A small bathroom wall cabinet needs a floor, which closes the carcass and carries toiletries. Distances run from the rear edge, the middle of the width and the upper face.

- Two sides, 12 mm thick and 145 deep, stand on it. Their outer faces are 368 apart and must end flush with it.
- Each side's lower end has, 178 from the middle, 2.5 mm pilot holes at 25 and 120 from the rear for 3.5 x 35 countersunk screws. At 72.5 a 6 mm dowel stands 8 proud.
- The cabinet's back, 3 thick and 356 wide, lies flush with the rear edge and reaches 6 below the upper face. It needs about 1 mm of play, and its seat must not show at the ends.
- Load: 30 N of goods, and 100 N from a hand pulling away from the wall.
- Steam and splashes; white.
- 20,000 a year.

The floor is a 368 x 145 x 12 mm MDF panel, sawn, routed and painted on every face against damp. Four 4 mm holes, countersunk to 8 mm from below, let the screws pull the sides down. They must enter the middle of the sides, so the countersinks come within 2 mm of the ends; I accept that to keep the sides flush.

Two dowel holes, 9 mm deep, locate the sides and take the sideways load. They leave 3 mm of board.

The seat for the back is 3 mm wide and 7 deep, which gives 1 mm below its edge. It is 361 mm long and stops 3.5 mm short of each end, so no notch shows. The cutter leaves 2.5 mm radii in its corners; these lie beyond the ends of the back. The front edges are eased by 1.5 mm, because paint runs thin on a sharp edge.

The model, in CadQuery:

```python
"""Bottom."""

import cadquery as cq

CASE_W, CASE_D = 368, 145
T = 12
THIN = 3  # back
INNER_W = CASE_W - 2 * T
SIDE_Y = (CASE_W - T) / 2
EDGE_R = 1.5
PLAY = 1  # of back
REBATE_W, REBATE_R = 7, 2.5  # for back; the stopped rebate's round corners lie beyond its ends
BACK_W = INNER_W + 2 * (REBATE_W - PLAY)
BACK_REBATE_L = BACK_W + 2 * REBATE_R
JOINT_INSET = 25
JOINT_X = (-JOINT_INSET, JOINT_INSET - CASE_D)
DOWEL_X = -CASE_D / 2
SCREW_D, SCREW_SINK = 3.5, 0.5
SCREW_HOLE = 4
DOWEL_D = 6
DOWEL_IN = 8
HOLE_SPARE = 1  # room under a dowel

bottom = (
    cq.Workplane("XY", origin=(-CASE_D, 0, -T))
    .box(CASE_D, CASE_W, T, centered=(False, True, False))
    .faces("<X")
    .edges()
    .fillet(EDGE_R)
)

# Stopped rebate, dowel holes and screw holes; the inner face is z = 0
rebate = (
    cq.Workplane("XY", origin=(0, 0, -REBATE_W))
    .box(2 * THIN, BACK_REBATE_L, REBATE_W, centered=(True, True, False))
    .edges("|Z")
    .fillet(REBATE_R)
)
bottom = (
    bottom.cut(rebate)
    .faces(">Z")
    .workplane(origin=(0, 0, 0))
    .pushPoints([(DOWEL_X, y) for y in (SIDE_Y, -SIDE_Y)])
    .hole(DOWEL_D, DOWEL_IN + HOLE_SPARE)
    .faces("<Z")
    .workplane(origin=(0, 0, -T))
    .pushPoints([(x, y) for x in JOINT_X for y in (SIDE_Y, -SIDE_Y)])
    .cskHole(SCREW_HOLE, 2 * (SCREW_D + SCREW_SINK), 90)
)

result = bottom
```
